Frame that carries the pull through a ratchet block. Positions are (across, up) in mm from the sheave's axis.

- Encloses a pack of cheeks 19.05 mm thick.
- 4 mm rivets cross the pack at (±8.3, 45), (±7.8, 4) and (0, −9.7). The top pair holds the steel head piece.
- M5 screws for the cleat's arms, on both sides: (11, −6) and (0, 34).
- A 7 mm switch shaft comes out at (0, 1.5); an M4 set screw goes in at (0, 45).
- At the foot an 11.3 mm swivel post points down. Its head sits in a steel saddle 26 mm long, 18.55 mm wide and 6.35 mm high, underside at −35.6, lower edges rounded 2 mm.
- Load: 3.5 kN down from the post, 4.0 kN in all at the top rivets.
- Salt water; 2,000 a year.

Two legs joined under the saddle make a U, so one strip of 316 sheet carries the load from post to head rivets without a joint. I laser cut it from 1.9 mm sheet, bend it and polish it. The inside bends are 1.9 mm, which the saddle's rounded edges clear.

The legs are 26 mm wide. The weakest line runs through the middle rivets and the shaft hole, where 11.6 mm is left in each leg: 4,000 / (2 × 11.6 × 1.9) = 91 MPa. The bends and the 11.5 mm post hole will see more, so they are the places to watch in a pull test.

The arm screw at 11 mm across would break through the edge of a 26 mm strip, so each leg has a round ear of 5.5 mm radius there. Rivet and screw holes must line up through both legs, so they are drilled after bending.

The part in FreeCAD (millimetres):

```python
"""Main strap."""

import FreeCAD as App
import Part
from FreeCAD import Vector

SHEET = 1.9
M5_CLEAR = 5.3
INSIDE = 9.525  # half the room between the strap's legs
OUTSIDE = INSIDE + SHEET
STRAP_HALF, STRAP_TOP, STRAP_FLOOR, STRAP_CORNER = 13, 51.5, -37.5, 5
SADDLE_FLOOR = STRAP_FLOOR + SHEET
RIVET_HOLE = 4.2
HEAD_RIVET_X, HEAD_RIVET_Z = 8.3, 45
HUB_RIVET_X, HUB_RIVET_Z, PAWL_Z = 7.8, 4, -9.7
HEAD_RIVETS = [(-HEAD_RIVET_X, HEAD_RIVET_Z), (HEAD_RIVET_X, HEAD_RIVET_Z)]
HUB_RIVETS = [(-HUB_RIVET_X, HUB_RIVET_Z), (HUB_RIVET_X, HUB_RIVET_Z)]
RIVETS = [*HEAD_RIVETS, *HUB_RIVETS, (0, PAWL_Z)]
PIVOT, LOCK, EAR_R = (11, -6), (0, 34), 5.5  # the arms' two screws; the strap's ear under the arm
SPINDLE_Z = 1.5
SHANK_HOLE = 7.4
POST_HOLE = 11.5

STRAP_HOLES = [
    *((point, RIVET_HOLE) for point in RIVETS),
    (PIVOT, M5_CLEAR),
    (LOCK, M5_CLEAR),
    ((0, SPINDLE_Z), SHANK_HOLE),
    ((0, HEAD_RIVET_Z), 4.8),
]

X, Y = Vector(1, 0, 0), Vector(0, 1, 0)


def edges_along(shape, direction, z):
    return [
        e
        for e in shape.Edges
        if all(abs(v.Z - z) < 1e-4 for v in e.Vertexes)
        and abs(e.tangentAt(e.FirstParameter).dot(direction)) > 0.999
    ]


def cylinder_y(point, r, half):
    x, z = point
    return Part.makeCylinder(r, 2 * half, Vector(x, -half, z), Y)


# the room between the legs, with the sheet's inner bends
room = Part.makeBox(80, 2 * INSIDE, 2 * STRAP_TOP - SADDLE_FLOOR, Vector(-40, -INSIDE, SADDLE_FLOOR))
room = room.makeFillet(SHEET, edges_along(room, X, SADDLE_FLOOR))

ear = cylinder_y(PIVOT, EAR_R, OUTSIDE)

strap = Part.makeBox(
    2 * STRAP_HALF, 2 * OUTSIDE, STRAP_TOP - STRAP_FLOOR, Vector(-STRAP_HALF, -OUTSIDE, STRAP_FLOOR)
)
strap = strap.makeFillet(STRAP_CORNER, edges_along(strap, Y, STRAP_TOP))
strap = strap.makeFillet(2 * SHEET, edges_along(strap, X, STRAP_FLOOR))
strap = strap.fuse(ear).removeSplitter().cut(room)

for point, d in STRAP_HOLES:
    strap = strap.cut(cylinder_y(point, d / 2, 2 * OUTSIDE))

strap = strap.cut(Part.makeCylinder(POST_HOLE / 2, SHEET, Vector(0, 0, STRAP_FLOOR)))

result = strap.removeSplitter()
Part.show(result)
```
